- Raises the side of a potato digger's shaken basket near its mouth, where the soil stands highest.
- Datum: the centre of the basket's top side rod, which is 8 mm in diameter and runs fore and aft.
- The front end is welded to the inner face of a 45 mm wide upright, with its centre 42 mm above the datum. The rear end has nothing beside it but the side rod below.
- A shorter rod above lands on this one between 340 and 365 mm behind the front end.
- Tubers of 35 mm must not pass between this rod and the side rod.
- Load: about 50 N sideways from the crop, while shaking at 9 Hz.
- Two per machine, 2,000 a year.

With no rear upright to hold it, the rod comes down to the side rod and is welded there. It is 8 mm bright S355 bar with two bends, which needs no extra bracket on the shaking basket.

It runs straight back for about 435 mm, past the place where the shorter rod lands. It then slopes down at 40 degrees and ends in a foot with 18 mm of straight bar. The drop is 34 mm, 8 mm less than the spacing, so the foot lies on top of the side rod and touches it along its length for the weld. The straight part leaves a 34 mm gap, just under the smallest tuber.

Taken as simply supported, 50 N in the middle of about 460 mm gives 5.8 N·m, or 115 MPa. The bends have a centre-line radius of 16 mm, twice the bar's diameter.

The model, in CadQuery:

```python
"""Long guard rod.

The origin is the centre of its front end, 42 mm above the datum; x points forward and y up.
"""

from math import cos, radians, sin, tan
import cadquery as cq

SIDE_D = 8
GUARD_STEP = 42
GUARD_BEND = 40
GUARD_R = 16
GUARD_FOOT = 24
GUARD_LENGTHS = (440, 300)


def guard_line(length):
    """Runs back along the sieve's side and bends down onto the rod below."""
    drop = GUARD_STEP - SIDE_D
    bend = radians(GUARD_BEND)
    run = drop / tan(bend)
    # distance from each corner to the ends of its bend
    t = GUARD_R * tan(bend / 2)
    dx, dy = t * cos(bend), t * sin(bend)
    return (
        cq.Workplane("XY")
        .moveTo(0, 0)
        .lineTo(-length + t, 0)
        .tangentArcPoint((-length - dx, -dy), relative=False)
        .lineTo(-length - run + dx, -drop + dy)
        .tangentArcPoint((-length - run - t, -drop), relative=False)
        .lineTo(-length - run - GUARD_FOOT, -drop)
        .wire()
    )


length = GUARD_LENGTHS[0]

result = cq.Workplane("YZ").circle(SIDE_D / 2).sweep(guard_line(length))
```
